The fan of a vacuum robot blows toward the rear grille across a flat chassis plate. This part leads the air there. Datum: a point on the plate, in the middle of the air path, at its fan end; x across, y toward the grille, z up.

- Fan nozzle: 31.2 mm wide outside, z 0.5 to 15.5; it ends at y 4 and must be able to shake slightly on its rubber mounts.
- Grille panel: starts at y 73.
- Plate: smooth, and free to serve as a wall of the air path. Screw bosses for 2.9 mm screws at (-23, 57) and (23, 22), tops at z 6.5.
- Room: x -32 to 27.2, but only -28 to 18.4 beyond y 61; height 40.
- A sound-absorbing strip, 29 x 58 x 4 mm, is glued inside, out of the dust's way.
- Pressure up to 3,300 Pa if the grille is blocked.
- 50,000 a year; clean, slightly warm air.

The plate already gives a floor, so the duct needs only a roof and two sides. As an open channel it moulds in ABS with a straight pull, where a closed tube would need a long core.

It is 36 mm wide, 18 high and 72 long, with 2 mm walls. Inside that leaves 32 x 16. The nozzle enters by 4 mm. In a plain channel it would have 0.4 free on each side at the plate but none at its top corners, and a shaking fan would touch the duct there. So the inside is 0.5 mm larger at both sides and at the roof over the first 6 mm. The corners have 0.6 free, and the wall there is still at least 1.3 thick. The lining hangs under the roof, where no grit settles on it, and leaves 32 x 12 = 384 mm² for the air. The far end stops 1 mm short of the grille panel.

With the grille blocked, the roof is lifted by 3,300 Pa x 0.036 x 0.072 m = 8.6 N. Two screws hold that easily. Their lugs are 2.5 thick and stand on opposite sides, at different distances along the duct, so both long edges are held down.

CAD program (FreeCAD, mm):

```python
"""Exhaust duct. The brief's datum lies at (45, 268, 29.5) here; the axes point the same way."""

import math
import FreeCAD as App
import Part
from FreeCAD import Vector

WALL = 2.5
THIN = 2.0
RIB_DRAFT = 0.6
CLEAR = 3.2
DECK_Z = 29.5
DUCT, DUCT_Z, DUCT_SCREWS, DUCT_SEAT_Z = (27, 63, 268, 340), 47.5, [(22, 325), (68, 290)], 36
MOUTH_PLAY, MOUTH_L = 0.5, 6  # more room at sides and roof, where the fan's nozzle shakes, and its length


def rect(x0, x1, y0, y1, z):
    return Part.makePolygon([Vector(x0, y0, z), Vector(x1, y0, z), Vector(x1, y1, z), Vector(x0, y1, z), Vector(x0, y0, z)])


def box(x0, x1, y0, y1, z0, z1, draft):
    """A box that narrows from z0 to z1."""
    lean = abs(z1 - z0) * math.tan(math.radians(draft))
    return Part.makeLoft([rect(x0, x1, y0, y1, z0), rect(x0 + lean, x1 - lean, y0 + lean, y1 - lean, z1)], True, True)


def duct_room(t, more=0, end=None):
    """The channel, t inside its skin; it may stop short at an end of its own."""
    (x0, x1, y0, y1), r = DUCT, 1 if t else 3
    top = DUCT_Z - t
    points = [Vector(x, y0 - 1, z) for x, z in
              [(x0 + t, DECK_Z), (x1 - t, DECK_Z), (x1 - t - 0.3, top), (x0 + t + 0.3, top)]]
    length = y1 - y0 + 2
    tunnel = Part.Face(Part.makePolygon(points + points[:1])).extrude(Vector(0, length, 0))
    corners = [e for e in tunnel.Edges if abs(e.Length - length) < 0.01 and abs(e.CenterOfMass.z - top) < 0.01]
    tunnel = tunnel.makeFillet(r, corners)
    return tunnel.common(box(x0 - 5, x1 + 5, y0 - more, end or y1 + more, DECK_Z, DUCT_Z, RIB_DRAFT))


def duct_lug(x, y):
    """A lug with a round end about its screw, running into the duct's wall."""
    r = 4
    side = math.copysign(1, DUCT[0] + 10 - x)
    a, b = Vector(x + 8 * side, y - r, DUCT_SEAT_Z), Vector(x, y - r, DUCT_SEAT_Z)
    c, d = Vector(x, y + r, DUCT_SEAT_Z), Vector(x + 8 * side, y + r, DUCT_SEAT_Z)
    wire = Part.Wire([
        Part.LineSegment(a, b).toShape(),
        Part.Arc(b, Vector(x - r * side, y, DUCT_SEAT_Z), c).toShape(),
        Part.LineSegment(c, d).toShape(),
        Part.LineSegment(d, a).toShape(),
    ])
    return Part.Face(wire).extrude(Vector(0, 0, WALL))


lugs = [duct_lug(x, y) for x, y in DUCT_SCREWS]
ribs = [box(wall - 0.5, wall + 0.5, y - 4, y + 4, DUCT_SEAT_Z, DECK_Z, RIB_DRAFT)
        for wall, (_, y) in zip(DUCT, DUCT_SCREWS)]
part = duct_room(0).multiFuse(lugs + ribs).removeSplitter()

part = part.cut(duct_room(THIN, 1))
part = part.cut(duct_room(THIN - MOUTH_PLAY, 1, DUCT[2] + MOUTH_L))
for x, y in DUCT_SCREWS:
    part = part.cut(Part.makeCylinder(CLEAR / 2, 50, Vector(x, y, 0)))

result = part.removeSplitter()
Part.show(result)
```
